Wheel rim for a 1.2 kg indoor balancing robot; 4,000 a year.

Datum is the end face of the drive piece on the motor shaft, with positive distances outward. That piece is a hexagon, 12 mm across flats over its last 6 mm, with an M4 thread about 5 mm deep in its end. Its inner portion is 11.5 mm round.

The tyre is rubber, with its middle plane at -0.5 mm. Each bead is 3 mm wide, from 8.5 to 11.5 mm either side of that plane, with a free inside radius of 23.9 mm. The sidewalls end at 27 mm radius outside the beads. A foam ring, 15 mm wide and 48 mm in bore, sits between the beads. No glue may be needed to keep the tyre on.

A fixed plate on the motor side ends at -19 mm. The wheel may reach +22 mm. Worst loads are 56 N radial and 0.4 N m.

At 4,000 a year a mould pays, and ABS is tough enough for knocks. The rim is 26 mm wide.

Each tyre bead sits in a channel 2.6 mm wide with its floor at 24.7 mm radius. The bead is therefore stretched by 0.8 mm in radius and nipped by 0.4 mm. A flange of 26.9 mm radius outside and a rib of 26 mm inside hold it. These channels are undercuts, so the mould needs two slides. The 15.4 mm between the ribs take the foam.

The hub lies 9.5 mm inside the outer face. That recesses the screw head and brings the 3 mm hub floor to within 0.5 mm of the tyre's middle plane. Behind the floor is a hexagon socket, 12.2 mm across flats and 5 mm deep, with slight taper for release.

Ten dished spokes join hub and barrel; at 0.4 N m each carries 400 / (8.8 x 10) = 4.5 N at the hub. The bore is drafted both ways from a waist 3 mm behind the outer face.

The part in OpenSCAD (millimetres):

```openscad
// Rim. The outer face is z = 0, which is +12.5 mm from the brief's datum; +z points outward.

$fn = 180;
eps = 0.01;

M4_CLEAR = 4.3;
RIM_W = 26;
FLANGE_R = 26.9;
FLANGE_T = 1.5;
BARREL_R = 24.7;
BORE_R = 23;
BORE_DRAFT = 0.25;
BORE_WAIST = 3;
// the rim's channels
BEAD_W = 2.6;
BEAD_RIB_R = 26;
BEAD_RIB_T = 1.1;
FLANK = 0.2;
SPOKES = 10;
SPOKE_TURN = 18;
SPOKE_DRAFT = 2;
SPOKE_ROOT_W = 3.2;
SPOKE_TIP_W = 4.7;
DISH = 9.5;
HUB_FLOOR = 3;
HUB_R = 8.8;
SPOKE_FRONT = [[6.2, -DISH - 0.3], [14, -3.7], [BORE_R + 0.8, -0.1]];
SPOKE_BACK = [[HUB_R - 0.8, -DISH - HUB_FLOOR + 0.2], [15, -6], [BORE_R + 0.8, -2.8]];
// 12 mm model-car wheel hexagon
HEX_AF = 12;
HEX_PLAY = 0.2;
SOCKET_DEPTH = 5;
SOCKET_DRAFT = 0.6;
SOCKET_CHAMFER = 0.4;

rib = FLANGE_T + BEAD_W;
edge = [
    [FLANGE_R - 0.4, 0], [FLANGE_R, 0.4], [FLANGE_R, FLANGE_T - FLANK],
    [BARREL_R, FLANGE_T], [BARREL_R, rib],
    [BEAD_RIB_R, rib + FLANK / 2], [BEAD_RIB_R, rib + BEAD_RIB_T],
    [BARREL_R, rib + BEAD_RIB_T + FLANK / 2]
];
hub_end = -DISH - HUB_FLOOR - SOCKET_DEPTH;

function reverse(list) = [for (i = [len(list) - 1 : -1 : 0]) list[i]];

// Centre of the circle through three points
function arc_centre(a, b, c) =
    let (d = 2 * (a.x * (b.y - c.y) + b.x * (c.y - a.y) + c.x * (a.y - b.y)))
    [
        ((a * a) * (b.y - c.y) + (b * b) * (c.y - a.y) + (c * c) * (a.y - b.y)) / d,
        ((a * a) * (c.x - b.x) + (b * b) * (a.x - c.x) + (c * c) * (b.x - a.x)) / d
    ];

// Points of the shallow arc from p[0] through p[1] to p[2]
function arc(p, steps = 24) =
    let (
        m = arc_centre(p[0], p[1], p[2]),
        r = norm(p[0] - m),
        from = atan2(p[0].y - m.y, p[0].x - m.x),
        to = atan2(p[2].y - m.y, p[2].x - m.x)
    )
    [for (i = [0 : steps])
        let (t = from + (to - from) * i / steps)
        m + r * [cos(t), sin(t)]];

module spoke_outline() {
    root = SPOKE_FRONT[0].x;
    polygon([
        [root - 1, -SPOKE_ROOT_W / 2], [BARREL_R, -SPOKE_TIP_W / 2],
        [BARREL_R, SPOKE_TIP_W / 2], [root - 1, SPOKE_ROOT_W / 2]
    ]);
}

// One spoke along +x.
module dished_spoke() {
    sector = 360 / SPOKES;
    intersection() {
        hull() {
            translate([0, 0, -DISH - HUB_FLOOR - eps])
                linear_extrude(eps) spoke_outline();
            linear_extrude(eps)
                offset(delta = -(DISH + HUB_FLOOR) * tan(SPOKE_DRAFT)) spoke_outline();
        }
        rotate([0, 0, -sector / 2])
            rotate_extrude(angle = sector)
                polygon(concat(
                    arc(SPOKE_FRONT),
                    reverse(arc(SPOKE_BACK)),
                    [[SPOKE_FRONT[0].x, SPOKE_BACK[0].y]]
                ));
    }
}

module barrel() {
    rotate_extrude()
        polygon(concat(
            [for (p = edge) [p.x, -p.y]],
            [for (p = reverse(edge)) [p.x, p.y - RIM_W]],
            [[BORE_R + BORE_DRAFT, -RIM_W], [BORE_R, -BORE_WAIST], [BORE_R + BORE_DRAFT, 0]]
        ));
}

module hub() {
    rotate_extrude()
        polygon([
            [M4_CLEAR / 2, -DISH], [M4_CLEAR / 2, hub_end], [HUB_R - 0.2, hub_end],
            [HUB_R, -DISH - HUB_FLOOR], [HUB_R - 0.2, -DISH]
        ]);
}

module hex_socket() {
    flat = (HEX_AF + HEX_PLAY) / 2;
    mouth = flat + SOCKET_CHAMFER;
    translate([0, 0, hub_end]) {
        cylinder(h = SOCKET_DEPTH, r1 = flat / cos(30),
                 r2 = (flat - SOCKET_DEPTH * tan(SOCKET_DRAFT)) / cos(30), $fn = 6);
        // chamfered mouth
        translate([0, 0, -eps])
            cylinder(h = 1 + eps, r1 = (mouth + eps) / cos(30),
                     r2 = (mouth - 1) / cos(30), $fn = 6);
    }
}

difference() {
    union() {
        barrel();
        hub();
        for (i = [0 : SPOKES - 1])
            rotate([0, 0, SPOKE_TURN + i * 360 / SPOKES]) dished_spoke();
    }
    hex_socket();
}
```
